A hand clamp locks by jamming thin plates on a steel rod. This part joins the frame's two walls at the rear and takes the rod's backward thrust, 5.7 kN at the highest setting.

Heights are from the mounting face.
- Rod: axis at 31.5 mm. Its shoulder, 7.4 mm across, bears on the front face. A 4.85 mm spigot passes through, and a clip sits on it 3.1 mm behind the shoulder.
- Spring: 12 mm outside diameter, round the rod, pressing on the same face with up to 15 N.
- Walls: 2.5 mm 16MnCr5 strip, 13.6 mm apart, still soft when this part goes in. Each has a slot 3.2 mm long and 9.7 mm high, centred at 36 mm.

Stay below the walls' top edge at 44.5 mm and within their outer faces. Expect oil, coolant mist and 200,000 strokes. We need 50,000 a year.

The thrust has to reach both walls, so the part is a flat plate across the frame with a tab in each slot. The tabs are 9.5 × 3 mm, and 5,700 N on 57 mm² is 100 MPa in shear.

The rod pushes 4.5 mm below the tabs' middle, which would twist them. Both edges are therefore laser-welded to the walls down their height as well.

With its edges held, the plate bends by at most 5,700 × 13.6/8 = 9.7 N m. Beside the 5 mm hole, 12.2 mm of height is left at 3 mm thick, or 18.3 mm³, so that is about 530 MPa. The lower edge lies at 25.3 mm, because the spring reaches down to 25.5 mm and needs a full seat.

I chose 16MnCr5 strip, pierced and blanked. It welds to the soft walls and is then case-hardened with them, which gives the rod's shoulder a hard seat at about 250 MPa.

CAD program (CadQuery, mm):

```python
"""Rear support."""

import cadquery as cq

STRIP = 2.5
ARM_GAP = 8.2
SIDE_PLAY = 0.2
ARM_HALF = ARM_GAP / 2 + STRIP
INNER = ARM_HALF + SIDE_PLAY
OUTER = INNER + STRIP
ROD_Z = 31.5
SPIGOT_D = 5
REAR_T = 3
REAR_TAB_Z = 36
REAR_TAB_W = 9.5
REAR_Z = (25.3, 42.5)


def mirrored(half):
    return half + [(-x, y) for x, y in half[::-1]]


def rear_outline():
    low, high = REAR_TAB_Z - REAR_TAB_W / 2, REAR_TAB_Z + REAR_TAB_W / 2
    return mirrored([(INNER, REAR_Z[0]), (INNER, low), (OUTER, low), (OUTER, high), (INNER, high), (INNER, REAR_Z[1])])


corners = rear_outline()
thickness = REAR_T
hole = SPIGOT_D

result = (
    cq.Workplane("XY")
    .polyline(corners)
    .close()
    .moveTo(0, ROD_Z)
    .circle(hole / 2)
    .extrude(thickness)
)
```
